The grab bar along the near edge of a treadmill console is an open channel below. This part closes it, and the user's fingers curl round it.

- The channel is 36 mm wide and spans windows that end at x ±297.
- Its near edge bows: at x ±305 it lies 19 mm nearer the user than in the middle.
- Its rim follows an arch of 1,980 mm radius, highest in the middle.
- Four bosses for 4.2 mm tapping screws stand on the channel's middle line, at x ±90 and ±270. They end 2 mm inside the rim.
- Screw heads are 8 mm across and 3.5 mm high, and must not touch the fingers.
- Hands are often wet with sweat.
- 50,000 a year, in the console's colour.

Fingers wrap round this cover, so it has to be shallow, smooth and free of screw heads. Left plain, the outer edge of its underside and the mouths of its screw wells would be sharp under the fingers, so the edge has a radius of 2 mm and the mouths 0.5 mm. It is moulded in ABS, like the surface it meets, as a tray with a 2.5 mm wall.

The plan repeats the channel's bow and starts 2 mm inside its near edge, taken 48 mm below the middle of the rim. The console's near face leans 2 degrees away from the user as it rises, which is 1.7 mm over that height, so a cover that starts only 1 mm inside would stand 0.6 mm proud of it in the middle. This one lies 0.4 mm behind the face there. At about 610 mm long it laps the window ends by some 8 mm each. The underside follows the rim's arch 8 mm lower, which keeps the grip's depth even along the bar.

Each screw has a cored boss that rises 2 mm past the rim to meet the console's own. The head sits in a 10.5 mm well about 7.5 mm deep, so it lies some 4 mm below the surface. Sides lean 2 degrees and wells 1 degree, to leave the mould.

The part in CadQuery (millimetres):

```python
"""Crossbar, as it lies in the console.

x runs from the middle, y away from the user and z up, square on the console's slope.
In the middle, the channel's rim lies at z = 48, and its near edge, taken at z = 0, at y = 104.
"""

from math import hypot, radians, sqrt, tan
import cadquery as cq

CLEAR = 4.6
WELL_D = 10  # counterbore for the screws' heads, before the 0.5 that screw_wells adds
CROWN_R, CROWN_Z, SKIRT = 2000, 68, 20
CONSOLE_HALF, NEAR_EDGE, FAR_EDGE = 358, (78, 104), (436, 470)  # edges: at the sides, in the middle
BAY_HALF = 297
BAR_W = 36
BAR_SCREWS = (-270, -90, 90, 270)


def run(height, angle=1):
    """How far a face that leans by angle moves over its height."""
    return height * tan(radians(angle))


def post(d, at, start, end, draft=0):
    """An upright round bar that narrows by draft degrees from start to end."""
    height, foot = end - start, cq.Vector(*at, start)
    if draft:
        return cq.Solid.makeCone(d / 2, d / 2 - run(height, draft), height, foot)
    return cq.Solid.makeCylinder(d / 2, height, foot)


def crown_z(x, depth=0):
    return CROWN_Z - CROWN_R + sqrt((CROWN_R - depth) ** 2 - x**2)


def crown(depth):
    """All that lies under the console's arched top, from depth down."""
    x = CONSOLE_HALF + 70
    return (
        cq.Workplane("XZ")
        .moveTo(-x, crown_z(x, depth))
        .threePointArc((0, crown_z(0, depth)), (x, crown_z(x, depth)))
        .lineTo(x, -120)
        .lineTo(-x, -120)
        .close()
        .extrude(-(FAR_EDGE[1] + 70))
    )


def bowed(half, near, far, r, z, shrink=0):
    """A plan whose near and far edges are arcs, each given at the sides and in the middle.

    It lies at height z, with its whole outline moved inward by shrink.
    """

    def corner(edge, side):
        """Centre height of the corner's round, and where it meets the arc."""
        sag = edge[1] - edge[0]
        radius = (half**2 + sag**2) / (2 * sag)
        centre = edge[1] - radius
        x = half - r
        rise = sqrt((radius + side * r) ** 2 - x**2)
        scale = (radius + side * shrink) / hypot(x, rise)
        return centre + rise, (x * scale, centre + rise * scale)

    near_y, (near_x, near_end) = corner(near, 1)
    far_y, (far_x, far_end) = corner(far, -1)
    edge_x = half - shrink
    return (
        cq.Workplane("XY", origin=(0, 0, z))
        .moveTo(-near_x, near_end)
        .threePointArc((0, near[1] + shrink), (near_x, near_end))
        .tangentArcPoint((edge_x, near_y), relative=False)
        .lineTo(edge_x, far_y)
        .tangentArcPoint((far_x, far_end), relative=False)
        .threePointArc((0, far[1] - shrink), (-far_x, far_end))
        .tangentArcPoint((-edge_x, far_y), relative=False)
        .lineTo(-edge_x, near_y)
        .tangentArcPoint((-near_x, near_end), relative=False)
        .close()
        .val()
    )


def near_edge(x, shift=0):
    """The console's near edge at x: at the sides, and in the middle."""
    sag = NEAR_EDGE[1] - NEAR_EDGE[0]
    return NEAR_EDGE[1] - sag * (x / CONSOLE_HALF) ** 2 + shift, NEAR_EDGE[1] + shift


def bar_screw(x):
    return x, near_edge(x, BAR_W / 2)[0]


COVER_WALL = 2.5


def screw_wells(places, floor):
    """Bosses, counterbores and holes of a cover under the console; floor gives its outer face."""
    seat = {at: crown_z(at[0], SKIRT - 2) for at in places}
    bosses = [post(WELL_D + 5.5, at, floor(at[0]) + 1.5, z, 1) for at, z in seat.items()]
    wells = [post(WELL_D + 0.5, at, floor(at[0]) - 2, z - COVER_WALL, 1) for at, z in seat.items()]
    return bosses, wells, [post(CLEAR, at, z - 5, z) for at, z in seat.items()]


BAR_DEPTH = 8
EDGE_R, MOUTH_R = 2, 0.5  # rounds under the user's fingers: the underside's outer edge, and the wells' mouths


def crossbar_body(inset):
    half = BAY_HALF + 8 - inset
    top = CROWN_Z - SKIRT + 2
    plan = (half, near_edge(half, 2 + inset), near_edge(half, BAR_W - 0.5 - inset), 6 - inset)
    body = cq.Solid.makeLoft([bowed(*plan, top), bowed(*plan, 0, run(top, 2))], True)
    return cq.Workplane(obj=body).cut(crown(SKIRT + BAR_DEPTH - inset))


bosses, wells, holes = screw_wells([bar_screw(x) for x in BAR_SCREWS], lambda x: crown_z(x, SKIRT + BAR_DEPTH))
outside = crossbar_body(0).faces("%CYLINDER").edges().fillet(EDGE_R)  # only the underside is a cylinder here
bar = outside.intersect(crown(SKIRT)).cut(crossbar_body(COVER_WALL))
for boss in bosses:
    bar = bar.union(boss)
for tool in wells + holes:
    bar = bar.cut(tool)

underside = max(bar.faces().vals(), key=lambda face: face.Area())
bar = bar.newObject(underside.innerWires()).fillet(MOUTH_R)

result = bar
```
